End disc of a tether spool, crank side; 60 a year. Angles count from x about the spool's axis, seen from the crank side.

Outside it lies a gear, tip radius 62, with six M4 threads on radius 36 from 0 degrees, and a 47 mm bearing whose outer ring the disc must retain. Inside, a 3 mm flange and eight bars with M4 end threads on radius 106, from 4 degrees. Also inside: a slip ring flange 72 across, three M3 screws on radius 32.5 from 30 degrees, and a module with M3 screws at x -62, y ±24. Keep the middle open to 40 mm.

A fixed 5 mm sprung pin at radius 73.1 enters from outside by 2.5 to 4 mm. Its tip is bevelled at 45 degrees on the counter-clockwise side. Clockwise turning must lift it. The other way it must hold 78 N m, and catch within 12 degrees. Outdoors, wet.

All of it is flat, so I cut it by laser from 4 mm 5052 sheet, 230 mm across, and then tap and countersink it. The 42 mm bore laps the bearing's outer ring.

The pin's catches are 36 holes, one every 10 degrees. A round hole would meet the bevel as a wedge and hold both ways. Each hole is therefore D-shaped, 5.8 mm wide. Its round side bears on the pin, and its straight side, on the counter-clockwise side, meets the bevel squarely and lifts it. The 78 N m are 1,070 N at the pin, or 86 MPa on 5 x 2.5 mm of sheet. Between holes 7 mm remain.

The gear's screws are sunk from inside, because the slip ring's flange lies half over them. The bars' screws are sunk from outside. Slip ring and module have M3 threads in the sheet.

The model, in CadQuery:

```python
"""Crank disc."""

import math
import cadquery as cq

CLEAR = {2.5: 2.9, 3: 3.4, 4: 4.5, 6: 6.6}
SINK = {3: 6.72, 4: 8.96}  # ISO 10642
CONVERTER_EARS = 48
DISC_D, DISC_T, DISC_BORE = 230, 4, 42
CORE_BARS = 8
CORE_BAR_R = 106
CORE_BAR_TURN = 4
MODULE = 2
WHEEL_TEETH = 60
PINION_TEETH = 17
WHEEL_SCREW_R = 36
SLIP_SCREW_R = 32.5
CORE_CONVERTER_R = 62
CRANK_ANGLE = 18.5
LOCK_BELOW = 28.5
LOCK_HOLE_D = 5.8
LOCK_PLACES = 36
LOCK_CORNER_R = 0.5


def polar(radius, angle):
    return (radius * math.cos(math.radians(angle)), radius * math.sin(math.radians(angle)))


def ring(radius, count, start=0):
    return [polar(radius, start + 360 * k / count) for k in range(count)]


GEAR_CENTRES = MODULE * (WHEEL_TEETH + PINION_TEETH) / 2
CRANK_AT = polar(GEAR_CENTRES, CRANK_ANGLE)
LOCK_AT = (CRANK_AT[0], CRANK_AT[1] - LOCK_BELOW)
CORE_SCREWS = ring(CORE_BAR_R, CORE_BARS, CORE_BAR_TURN)
WHEEL_SCREWS, SLIP_SCREWS = ring(WHEEL_SCREW_R, 6), ring(SLIP_SCREW_R, 3, 30)
LOCK_R = math.hypot(*LOCK_AT)
CORE_CONVERTER_SCREWS = [(-CORE_CONVERTER_R, CONVERTER_EARS / 2), (-CORE_CONVERTER_R, -CONVERTER_EARS / 2)]

# its round side bears on the lock's pin, and its straight side lifts the pin by the bevel
catch = (
    cq.Workplane("XY")
    .moveTo(-LOCK_HOLE_D / 2, 0)
    .threePointArc((0, -LOCK_HOLE_D / 2), (LOCK_HOLE_D / 2, 0))
    .lineTo(LOCK_HOLE_D / 2, LOCK_HOLE_D / 2)
    .lineTo(-LOCK_HOLE_D / 2, LOCK_HOLE_D / 2)
    .close()
    .extrude(DISC_T)
    .edges("|Z and >Y")
    .fillet(LOCK_CORNER_R)
)
catches = (
    cq.Workplane("XY")
    .polarArray(LOCK_R, 0, 360, LOCK_PLACES)
    .eachpoint(lambda place: catch.val().moved(place))
)

disc = (
    cq.Workplane("XY")
    .circle(DISC_D / 2)
    .circle(DISC_BORE / 2)
    .extrude(DISC_T)
    .cut(catches)
    .faces(">Z")
    .workplane(origin=(0, 0, DISC_T))
    .pushPoints(SLIP_SCREWS + CORE_CONVERTER_SCREWS)
    .hole(3)
    .pushPoints(CORE_SCREWS)
    .cskHole(CLEAR[4], SINK[4], 90)
    .faces("<Z")
    .workplane(origin=(0, 0, 0))
    .pushPoints(WHEEL_SCREWS)
    .cskHole(CLEAR[4], SINK[4], 90)
)

result = disc
```
